At a robot's elbow a 70 mm hose ends, and its air lines and signal cable must go over to the tool's own lines.

Datum: the middle between two M8 threads, 60 mm apart vertically, on the left wall of the gearbox.
- Hose clamp: its foot faces backward, 197 mm forward and 105 mm left of the datum. Two M6 screws, 58 mm above and below.
- The hose runs toward the wall's plane, 55 mm behind that foot.
- Two air unions and one signal socket, each with an M20 thread and a 24 mm hexagon, need a place facing the hose's end, with room for a spanner. On their other side they stand 20 mm out of the sheet, and the tool's 10 mm air tubes and its signal plug go in there.
- The wall's flat ends 12 mm forward of the datum, where its edge rounds off; beyond it nothing supports the part.
- From 108 to 168 mm forward of the datum the arm has a round flange of 126 mm radius. Its axis runs forward, 157 mm to the right of the datum and 55 mm below it.
- A snagged hose pulls with 200 N.
- Yearly need: 1,000.

The clamp's foot and the gearbox wall stand square to each other, so an L from 4 mm S355 sheet joins them, laser-cut with one bend. The long leg lies on the wall and runs 217 mm forward. The short leg is a 128 mm shelf for the clamp and the three fittings.

The width is 140 mm: 116 mm between the clamp screws and 12 mm beyond each.

The three 20.5 mm holes go in the shelf, in a vertical row 45 mm apart, 46 mm out from the wall's plane. The socket is the middle one, level with the datum. That leaves about 17 mm between hexagon corners for a spanner. The nuts are tightened before the clamp goes on, as it would stand in the way of the spanner's handle.

In the long leg, opposite the hose's end, the fittings would open toward the arm's flange. With the socket level with the datum and the air unions 25 mm above and below it, there would be only 15 mm from mouth to flange at the lower union and 23 mm at the socket, too little for a 10 mm tube to turn or a plug to go in. From the shelf the tool's lines leave forward, and the hose's lines reach the fittings in a quarter turn of about 40 mm radius. The brief asks for a place facing the hose's end, and this one lies beside it, so whoever set the brief must agree to that before the part is made. Across the row of holes the pull gives 200 N × 82 mm on 78.5 × 4² / 6 = 209 mm³, or 78 MPa.

The worst pull is outward and backward: 200 N × 177 mm at the wall screws. Across their two 9 mm holes the section is 122 × 4² / 6 = 325 mm³, which gives 109 MPa.

The model, in build123d:

```python
"""Junction bracket. X is up, Y to the right and Z forward; the brief's datum is at (55, -157, 228)."""

from collections import namedtuple
from build123d import *

X, Y, Z = Vector(1, 0, 0), Vector(0, 1, 0), Vector(0, 0, 1)
Bracket = namedtuple("Bracket", "plane path width t holes notch", defaults=(None,))  # notch: length and width cut from the first leg's far corner


def plane_at(origin, out, x=None):
    return Plane(origin, x_dir=x or (Y if abs(Vector(out).normalized().X) > 0.999 else X), z_dir=out)


def frame(origin, out=Z, x=None):
    return plane_at(origin, out, x).location


def pair(middle, way, half):
    return [Vector(middle) + Vector(way).normalized() * half * side for side in (-1, 1)]


def point(place, *local):
    return (place * Pos(Vector(*local))).position


def way(place, *local):
    return point(place, Vector(*local).normalized()) - place.position


CLEARANCE = {3: 3.4, 4: 4.5, 5: 5.5, 6: 6.6, 8: 9, 10: 11, 12: 13.5, 16: 17.5, 20: 24}
HOSE_CLAMP_SCREW = 58
GEARBOX_LEFT = -157
ELBOW_HOSE_SCREWS = pair((55, GEARBOX_LEFT, 228), X, 30)
HOSE_END = (Vector(55, -262, 425), -Z, Y)
JUNCTION_AIR, JUNCTION_IO = [Vector(x, GEARBOX_LEFT - 46, 429) for x in (10, 100)], Vector(55, GEARBOX_LEFT - 46, 429)  # on the shelf's front face, clear of the arm's flange


def hose_screws(clamp):
    foot, out, along = clamp
    return pair(foot, out.cross(along), HOSE_CLAMP_SCREW)


def bores(points, size):
    return [(p, CLEARANCE[size]) for p in points]


JUNCTION_BRACKET = Bracket(Plane.YZ.offset(-15), [(GEARBOX_LEFT - 2, 212), (GEARBOX_LEFT - 2, 427), (-285, 427)], 140, 4,
                           bores(ELBOW_HOSE_SCREWS, 8) + bores(hose_screws(HOSE_END), 6) + [(p, 20.5) for p in JUNCTION_AIR + [JUNCTION_IO]])


def outline(corners, plane=Plane.XY):
    """A face through the corners (u, v) or (u, v, radius)."""
    face = Face(Wire.make_polygon([c[:2] for c in corners]))
    for corner in corners:
        if len(corner) == 3:
            face = face.fillet_2d(corner[2], [face.vertices().sort_by_distance((*corner[:2], 0))[0]])
    return plane * face


def bracket_legs(bracket):
    """Each leg of a bracket: its start, direction and length."""
    path = [Vector(*p) for p in bracket.path]
    return [(a, (b - a).normalized(), (b - a).length) for a, b in zip(path, path[1:])]


def bracket_hole(bracket, place):
    """The leg that a hole lies in, and how far along and across that leg."""
    p = bracket.plane.to_local_coords(place)
    for k, (start, along, length) in enumerate(bracket_legs(bracket)):
        if abs((p - start).dot(Z.cross(along))) < bracket.t and 0 < (p - start).dot(along) < length:
            return k, (p - start).dot(along), p.Z


bracket = JUNCTION_BRACKET

legs, t = bracket_legs(bracket), bracket.t
sides = []
for side in (1, -1):
    normals = [Z.cross(along) * side * t / 2 for _, along, _ in legs]
    corners = [tuple(legs[0][0] + normals[0])[:2]]
    for k in range(1, len(legs)):
        inside = legs[k - 1][1].cross(legs[k][1]).Z * side > 0
        corners.append((*tuple(legs[k][0] + normals[k - 1] + normals[k])[:2], t if inside else 2 * t))
    sides.append(corners + [tuple(Vector(*bracket.path[-1]) + normals[-1])[:2]])
with BuildPart() as sheet:
    extrude(outline(sides[0] + sides[1][::-1], bracket.plane), bracket.width, dir=bracket.plane.z_dir)
    for place, d in bracket.holes:
        along = legs[bracket_hole(bracket, place)[0]][1]
        with Locations(frame(place, way(bracket.plane.location, Z.cross(along)))):
            Cylinder(d / 2, 3 * t, mode=Mode.SUBTRACT)
    if bracket.notch:
        with Locations(bracket.plane.location * frame(legs[0][0] + Z * bracket.width, Z, legs[0][1])):
            Box(2 * bracket.notch[0], 3 * t, 2 * bracket.notch[1], mode=Mode.SUBTRACT)

result = sheet.part
```
